Between a cooled aluminium body and a hot block, filament must pass while heat must not. Datum: the body's underside, on the filament's axis.

- Above: a 6 mm bore, 11.3 deep, with M3 set screws from one side at 2.6 and 7.8. A PTFE tube, 4 x 2 mm, comes down to 0.6 above the datum and needs a seat there.
- Below: the block's top is at 1.9, with a 10 mm countersink 2 deep, then an M6 x 1 thread. The nozzle's flat end, 4.6 mm across with a 2 mm bore, butts at 8.6 and must seal there.

The block reaches 230 °C, the body about 50 °C; let through 5 W at most. The nozzle's tip, 21.6 below, may be knocked sideways with 15 N. The part is screwed into the block before it enters the body. 5,000 a year.

Heat flow and bending pull the neck in opposite directions. With 3 mm outside, 2 mm inside and 3 mm of length, stainless steel gives 48 K/W, so 180 K drives 3.8 W through. A 15 N knock acts 20.2 mm below the top of the neck's thinnest part: 303 / 2.13 = 142 MPa, acceptable in cold-drawn 303. Root radii of 0.5 mm ease the corners.

The part is turned from bar, drilled and reamed. The neck also serves as the relief for the 4.7 mm long M6 thread. The lower end is faced flat, as the seal.

The shank is plain, 5.98 mm across and 11 mm long, so it slides in with thermal paste and the set screws hold it. It is bored 4.1 mm for the PTFE tube, down to a seat above the neck, away from the melt.

A flange, 7 mm across and 0.5 mm thick, stops against the body. Two flats on it, 6 mm apart, let a spanner run the part into the block.

CAD program (OpenSCAD, mm):

```openscad
/*
Heat break, Z up, with z = 0 on its sealing end, 8.6 below the body's underside.

NOZZLE_Y, SEAL_Y and LINER_Y are heights from the body's middle, 17.6 above its underside.
*/

$fn = 96;
eps = 0.01;

SIDE = 35.2;
HALF = SIDE / 2;
M6 = 6;
BORE = 2;
TUBE_BORE = 4.1;
NOZZLE_Y = -39.2;
CONE_H = 2;
HEX_H = 3;
UNDERCUT_L = 1.5;
NOZZLE_THREAD = 6.5;
NOZZLE_L = CONE_H + HEX_H + UNDERCUT_L + NOZZLE_THREAD;
SEAL_Y = NOZZLE_Y + NOZZLE_L;  // nozzle and heat break butt here and share the block's thread, about 5 each
FLANGE_D = 7;
FLANGE_T = 0.5;
COLLAR_D = 5;
COLLAR_L = 0.4;
FLANGE_AF = 6;  // across the spanner flats, which face +Y and -Y
NECK_D = 3;
NECK_L = 3;
NECK_R = 0.5;
SHANK_D = 6;
SHANK_L = 11;
SHANK_PLAY = 0.02;
FLANGE_TOP = -HALF - SEAL_Y;
BREAK_THREAD = FLANGE_TOP - FLANGE_T - COLLAR_L - NECK_L;
BREAK_L = FLANGE_TOP + SHANK_L;
LINER_Y = -17;

shank = SHANK_D - SHANK_PLAY;
neck_top = BREAK_THREAD + NECK_L;
liner_seat = LINER_Y - SEAL_Y;

// A solid of revolution about Z through [diameter, z] points.
module turned(profile) {
    rotate_extrude()
        polygon([for (p = profile) [p[0] / 2, p[1]]]);
}

// A quarter arc at the neck, clockwise from angle start, as [diameter, z] points.
function neck_fillet(z, start) = [
    for (i = [0 : $fn / 4])
        let (a = start - i * 360 / $fn)
        [NECK_D + 2 * NECK_R * (1 + cos(a)), z + NECK_R * sin(a)]
];

module tube() {
    turned(concat(
        [[BORE, 0], [M6 - 1.4, 0], [M6, 0.7], [M6, BREAK_THREAD]],
        neck_fillet(BREAK_THREAD + NECK_R, 270),
        neck_fillet(neck_top - NECK_R, 180),
        [[COLLAR_D, neck_top], [COLLAR_D, neck_top + COLLAR_L],
         [FLANGE_D, neck_top + COLLAR_L], [FLANGE_D, FLANGE_TOP],
         [shank, FLANGE_TOP], [shank, BREAK_L - 0.3], [shank - 0.6, BREAK_L],
         [TUBE_BORE, BREAK_L], [TUBE_BORE, liner_seat], [BORE, liner_seat]]
    ));
}

module flats() {
    for (side = [-1, 1])
        translate([0, side * (FLANGE_AF + FLANGE_D) / 2, FLANGE_TOP - FLANGE_T / 2])
            cube([FLANGE_D, FLANGE_D, FLANGE_T + 2 * eps], center = true);
}

difference() {
    tube();
    flats();
}
```
